One cross shaft under the front of a robot's lifting deck takes the push of the lift actuator and is the upper pivot of two scissor arms.

Neighbours, measured from the robot's centreline and the same on both sides:
- actuator eye, up to 10 mm, bore 12.05 mm;
- thrust lugs under the deck, 10.2 to 25.2 mm, slots 12.1 mm wide;
- scissor arms with bronze bushes, 87 to 96 mm, bore 12.05 mm, swinging through 13° at each lift;
- deck rails, 96 to 111 mm, bore 12.03 mm;
- a clamp collar 11 mm wide outside each rail.

The actuator pushes with 1500 N, 2000 N at peak. At peak each arm loads the shaft with about 930 N. The skirt's inner faces are 352 mm apart. The shaft must go in from one side. Five a year.

Every neighbour has a bore or slot for 12 mm, so one plain diameter lets the shaft go in from one side. Shoulders would prevent that; the collars locate it instead. I buy ground, hardened shafting, which gives the bronze bushes a hard, smooth surface, and only face and chamfer it.

Two places bend. In the middle, half the peak push acts about 12.7 mm from the centre of each thrust lug: 1000 N × 12.7 mm = 12.7 N m. At each end, 930 N acts about 12 mm from the rail's middle: 11.2 N m. The section modulus of 12 mm is 170 mm³, so the worst stress is about 75 MPa.

The collars end 122 mm from the centreline. A length of 250 mm carries the shaft 3 mm past them, so they grip over their full width, and it stays well inside the skirt. Chamfers of 0.6 mm lead it into the bushes.

The model, in OpenSCAD:

```openscad
// Deck shaft.

$fn = 96;

SHAFT_D = 12;
LUG_T = 15;
OUTER_X = 87;  // the inner faces of the outer pair of arms
BESIDE = 9;
CHAMFER = 0.6;

SHAFT_HALF = OUTER_X + BESIDE + LUG_T + 14;


module shaft(length) {
    rotate_extrude()
        polygon([
            [0, -length / 2],
            [SHAFT_D / 2 - CHAMFER, -length / 2],
            [SHAFT_D / 2, -length / 2 + CHAMFER],
            [SHAFT_D / 2, length / 2 - CHAMFER],
            [SHAFT_D / 2 - CHAMFER, length / 2],
            [0, length / 2]
        ]);
}


shaft(2 * SHAFT_HALF);
```
